The inner wing panel of a drone needs one main beam. It plugs onto the pod, receives the outer panel and carries a boom with two lift rotors.

- Datum: y outboard from the centreline. The panel runs from y 160 to 760.
- A 30 mm tube from the pod enters the beam as far as y 360. A second 30 mm tube, from the outer panel, reaches in to y 518. Both must slide by hand.
- Metal ribs are glued round the beam at y 168.2, 637.3 and 672.7, each with 3 mm pins from above and below.
- An M4 screw enters from above at y 530 and locks the outer panel.
- Height free inside the skins: 40 mm.
- Bending: 300 N m at y 360 at 3 g. Torque from the rotors: 76 N m between the boom and the root.
- 200 a year.

Both neighbours are round tubes that slide inside, so the beam is a round tube too, which also takes the rotor torque well. Drawn 7075-T6 is strong, and needs only sawing and drilling.

The tube is 35 mm across with a 2.3 mm wall. The bore of 30.4 mm leaves 0.2 mm all round for sliding. This is no stock size, and the usual 35 x 2.5 tube has a bore of 30.0 mm, which would not slide. So the tube is drawn to order, by its outside and bore, as the tolerance of a wall could use up the play. The outside fits the 40 mm space.

At y 360 the inner tube ends and the spar carries all the bending. With a section modulus of 1,813 mm³, 300 N m gives 165 MPa, against about 480 MPa yield. The torque adds a shear of 76,000/(2 x 840 x 2.3) = 20 MPa.

The length is 599.8 mm, which leaves 0.1 mm at each end of the panel. Six 3.1 mm holes take the pins, in pairs above and below. One 4.5 mm hole in the top passes the locking screw. The holes go through one wall only.

The model, in OpenSCAD:

```openscad
// Main spar. Y runs outboard from its root end, which lies at y 160.1 from the centreline.

$fn = 96;

BOND = 0.1;  // glue line on cut and printed faces
PLY = 4;
DOWEL_HOLE = 3.1;
ROOT_Y = 160;
JOINT_Y = 760;
MAIN_SPAR_D = 35;
MAIN_SPAR_WALL = 2.3;
FITTING_T = 8;
LOCK_Y = 530;
BOOM_Y = 655;
MOTOR_PCD = 50;
BOLT = round(100 * MOTOR_PCD / 2 * sqrt(0.5)) / 100;  // from the boom's middle to each of its two ribs
SIDES = [-1, 1];
eps = 0.01;

SKIN_START = ROOT_Y + PLY + 2 * BOND;
FITTING_Y = SKIN_START + FITTING_T / 2;
SPAR_Y = ROOT_Y + BOND;
SPAR_L = JOINT_Y - BOND - SPAR_Y;
DOWEL_Y = [FITTING_Y, BOOM_Y - BOLT, BOOM_Y + BOLT];

// Sawn from tube, along Y from 0.
module tube(d, wall, length) {
    rotate([-90, 0, 0])
        linear_extrude(length)
            difference() {
                circle(d / 2);
                circle(d / 2 - wall);
            }
}

// Hole into the spar from its top (side 1) or bottom (side -1).
module drill(y, side, d, depth) {
    translate([0, y, 0])
        rotate([side > 0 ? 0 : 180, 0, 0])
            translate([0, 0, MAIN_SPAR_D / 2 - depth])
                cylinder(d = d, h = depth + eps);
}

difference() {
    tube(MAIN_SPAR_D, MAIN_SPAR_WALL, SPAR_L);

    drill(LOCK_Y - SPAR_Y, 1, 4.5, 6);
    for (y = DOWEL_Y, s = SIDES)
        drill(y - SPAR_Y, s, DOWEL_HOLE, 4);
}
```
